A work carrier's body is only 112 mm long in the direction of travel. It needs a runner under each end, to ride on a 25 mm belt and to set the distance in a queue.

- The runner sits in a rebate 112 mm long, 28 mm wide and 4 mm deep, open at both ends and on the outer side. Two M5 screws come from above, 82 mm apart and 12 mm from the outer edge.
- Between the end rollers of two stations 170 mm are undriven.
- A shutter closes 179.5 mm behind the middle of a waiting carrier. The next body must stand outside it. The shutter's lower edge stays 6 mm above the belt.
- Side guides leave 0.5 mm at the outer edge, and the carrier must find its way between them.
- The loaded carrier weighs 2.7 kg.
- 60 a year.

Two distances set the length. Above 170 mm, one belt always drives the carrier. For the shutter, the pitch in a queue must exceed 179.5 + 56 = 235.5 mm. I choose 250 mm, which leaves 14.5 mm between shutter and next body.

Laser-cut 304 sheet, 4 mm thick, fills the rebate flush and passes 2 mm under the shutter. Stainless steel slides on belt and guides without a coating that would wear off.

The runner projects 69 mm beyond the body at each end. If half the carrier's weight, 13 N, rests on one tip, the stress is 13 x 69 / 75 = 12 MPa.

The outer edge tapers by 6 mm over the last 30 mm at both ends, to lead in between the guides. Corners are rounded by 3 mm. The M5 threads are cut in the sheet itself, five turns each, so no nut hangs below.

The model, in CadQuery:

```python
"""Skid. Longer than the 170 between the rollers of two stations, so that a belt always drives the carrier. It also spaces a queue, so that the shutter
closes between the carrier at the entry gate and the next. It lies as under the carrier's rear end."""

import cadquery as cq


def grid(dx, dy, x=0, y=0):
    """The corners of a rectangle, or the ends of a line."""
    return sorted({(x + i * dx / 2, y + j * dy / 2) for i in (-1, 1) for j in (-1, 1)})


CARRIER = (112, 290)
SKID = (250, 28, 4)
SKID_TAPER = (30, 6)
SKID_SCREWS = grid(82, 266)

(length, w, t), (run, taper), edge = SKID, SKID_TAPER, CARRIER[1] / 2
half = [(length / 2, edge - w), (length / 2, edge - taper), (length / 2 - run, edge)]
skid = (
    cq.Workplane("XY")
    .polyline([*half, *[(-x, y) for x, y in half[::-1]]])
    .close()
    .extrude(t)
    .edges("|Z")
    .fillet(3)
    .faces(">Z")
    .workplane(origin=(0, 0, 0))
    .pushPoints([(x, y) for x, y in SKID_SCREWS if y > 0])
    .hole(5)
)

result = skid
```
